The front wheels of a welding carriage sit in two cast housings whose closed ends face the arc. Each end needs a replaceable guard that takes the spatter and knocks instead of the painted casting.
- Seat: a flat vertical face 76 mm wide, from 6 mm above the floor, with a half-round top of 38 mm radius centred 19 mm above the floor. The guard stays within it.
- Three M5 threads in the seat: one on the centre line 47 mm above the floor, two at 30 mm either side, 19 mm up.
- Room in front of the seat: 8 mm, screw heads included.
- Hot spatter, grinding dust and rain; changed at a hire depot with a hex key.
- 400 a year.

Spatter decides the material. Phenolic laminate is a thermoset, so hot drops scorch it but don't melt it, and it can't rust. It comes as flat sheet, and milling the outline and three holes needs no tooling.

The plate is 3 mm thick. With M5 button heads about 2.8 mm high it stands under 6 mm from the seat, inside the 8 allowed. It is 75 mm wide, half a millimetre inside the casting at each side, so a knock from the side meets metal first. The top is an arc of 37.5 mm radius about the seat's own centre, 19 mm above the floor, and the lower edge is level with the seat's at 6 mm, with its corners rounded to 2. The arc leaves only half a millimetre bare round the top. Centred 3 mm lower, it would end 3.5 mm below the top of the seat and leave a crescent of painted casting open to the spatter.

The holes are 5.5 mm plain clearance. The side ones leave 4.75 mm of laminate to the edge and the top one more, so the screw heads bear fully on the plate.

CAD program (CadQuery, mm):

```python
"""Pod plate, drawn lying flat: y is the height above the floor, and the face against the seat is z = 0."""

import cadquery as cq

RIM = 6
POD_R = 38
POD_PLATE_T, POD_PLATE_Z, POD_SCREWS = 3, 19, [(-30, 19), (0, 47), (30, 19)]  # POD_PLATE_Z: the centre of the seat's half round
CLEARANCE_HOLE = {3: 3.4, 4: 4.5, 5: 5.5, 6: 6.6}

plate_r = POD_R - 0.5

plate = (
    cq.Workplane("XY")
    .moveTo(-plate_r, RIM)
    .lineTo(plate_r, RIM)
    .lineTo(plate_r, POD_PLATE_Z)
    .threePointArc((0, POD_PLATE_Z + plate_r), (-plate_r, POD_PLATE_Z))
    .close()
    .extrude(POD_PLATE_T)
    .edges("|Z").edges("<Y").fillet(2)
    .faces(">Z").workplane(origin=(0, 0, POD_PLATE_T))
    .pushPoints(POD_SCREWS)
    .hole(CLEARANCE_HOLE[5])
)

result = plate
```
